- A crane lifts a chip conveyor by one lug on each side of its 60° incline, with a third sling under the tail. Design the lug.
- Datum: the casing wall's outer face, and the incline's underside, from which heights are measured square to the slope.
- Along the wall runs a flange bar, 30 mm wide, from 164 to 168 mm height, with a weld seam in the corner below it. A removable cover lies on the bar, equally wide.
- The cover must lift off past the lug.
- The shackle's pin is 16 mm.
- The sling pulls straight up. The conveyor may weigh 580 kg with its tank drained, and the crane must carry that; if the tail sling goes slack, each lug takes 580 × 9.81 / 2 = 2.84 kN.
- The aisle begins 116 mm from the wall. On the other side of the conveyor, the back of a control box stands 86 mm from the wall, beside the lug.
- Indoors, with coolant splash. 300 a year.

On a 60° slope most of the vertical pull acts along the incline: 2.84 × sin 60° = 2.46 kN, across the lug's thickness. The flange bar is stiff in that direction, so the lug has a shoulder welded under it, besides its 88 mm root on the wall.

The neck passes outside the bar with 2 mm to spare, and the cover lifts off freely. The eye's centre is 56 mm from the wall and 200 mm high, 36 mm above the shoulder. The shackle's pin lies along the incline, so the shackle can't turn into line with the sling, and the pull crosses the lug's plane about 40 mm above the eye. The neck is weakest from its inner corner square to its sloping edge: 27.7 mm wide, with a lever of 78 mm. That makes 2460 × 78 / (27.7 × 18² / 6) = 128 MPa in 18 mm plate.

The steel is S355, with a yield of 345 MPa at this thickness: more than twice the stress, which is the least that a lifting lug needs. In 15 mm plate the stress would be 185 MPa. S235's yield of 235 MPa is only 1.3 times that, and S355's 355 MPa only 1.9 times. A shackle with a 16 mm pin is about 21 mm wide inside, and still goes over it.

The 18 mm hole takes the shackle's pin, with 15 mm of steel round it. The lug reaches 80 mm from the wall, short of the aisle and 6 mm short of the control box. A 6 mm snipe clears the bar's weld seam. The shape is flat, so it is laser cut, deburred, welded on and painted.

The part in build123d (millimetres):

```python
"""Lifting lug. x stands off the wall, y is the height from the incline's underside, square to the slope. Its shoulder is welded under the flange, which takes the sling's pull along the incline."""

import math
from build123d import *

DEPTH = 168
FLANGE_W = 30
FLANGE_T = 4
LUG_T = 18  # in S355; the shackle is about 21 wide inside
LUG_ROOT = 70
LUG_EYE = (56, 200)
LUG_R = 24
LUG_HOLE = 18
LUG_HEEL, LUG_SNIPE = 12, 6  # the snipe clears the flange's seam


def polar(r, degrees, about=(0, 0)):
    return about[0] + r * math.cos(math.radians(degrees)), about[1] + r * math.sin(math.radians(degrees))


def outline(*points):
    with BuildSketch() as face:
        with BuildLine():
            Polyline(*points, close=True)
        make_face()
    return face.sketch


under, clear = DEPTH - FLANGE_T, LUG_EYE[0] - LUG_R
with BuildPart() as lug:
    with BuildSketch() as shape:
        add(outline((0, LUG_ROOT), (LUG_HEEL, LUG_ROOT), polar(LUG_R, -29, LUG_EYE), (clear, LUG_EYE[1]), (clear, under), (LUG_SNIPE, under), (0, under - LUG_SNIPE)))
        fillet(shape.vertices().sort_by_distance((clear, under))[0], clear - FLANGE_W)
        with Locations(LUG_EYE):
            Circle(LUG_R)
            Circle(LUG_HOLE / 2, mode=Mode.SUBTRACT)
    extrude(amount=LUG_T / 2, both=True)

result = lug.part
```
